Soft cover for the pull handle of a bench press.

- The handle is a plain aluminium rod, 16 mm in diameter and 182 mm long, fixed between two flat steel plates. Both ends are free until final assembly.
- An operator grips it about 50 times a day and pulls with up to 200 N.
- It must not turn or creep on the rod, and should be replaceable without special tools.
- The machine below it is hot, but the handle itself stays near room temperature.
- 2,000 a year, fitted by hand.

A length of extruded foam tube can do all of this, and cutting to length is the only operation.

The bore is 14 mm, 2 mm under the rod. Only 0.5 mm under would be too little: the bore of extruded foam varies by 0.5 mm or more, so a tube at its upper limit would have no stretch left and could turn on the rod. At 14 mm, a bore 0.5 mm over size still leaves 1.5 mm of stretch. The foam is stretched on by hand, wetted with a little alcohol that dries off, and its own grip keeps it from turning, so no glue is needed and a worn one pulls off once the rod is unscrewed.

Outside it is 26 mm, and up to 27 mm once stretched over the rod, which fills the hand better than the bare 16 mm rod and leaves 5 to 5.5 mm of padding. The length is 180 mm: nearly the whole rod is covered, with 1 mm free at each end so that the foam is not pinched when the side plates are screwed up.

CAD program (CadQuery, mm):

```python
"""Grip sleeve."""

import cadquery as cq

LEVER_Y = 91
GRIP_ROD_D, GRIP_D = 16, 26  # rod and foam sleeve between the levers
GRIP_BORE, GRIP_L = GRIP_ROD_D - 2, 2 * LEVER_Y - 2  # the foam is stretched on, and grips even with its bore at the upper limit

result = (
    cq.Workplane("XY")
    .circle(GRIP_D / 2)
    .circle(GRIP_BORE / 2)
    .extrude(GRIP_L)
)
```
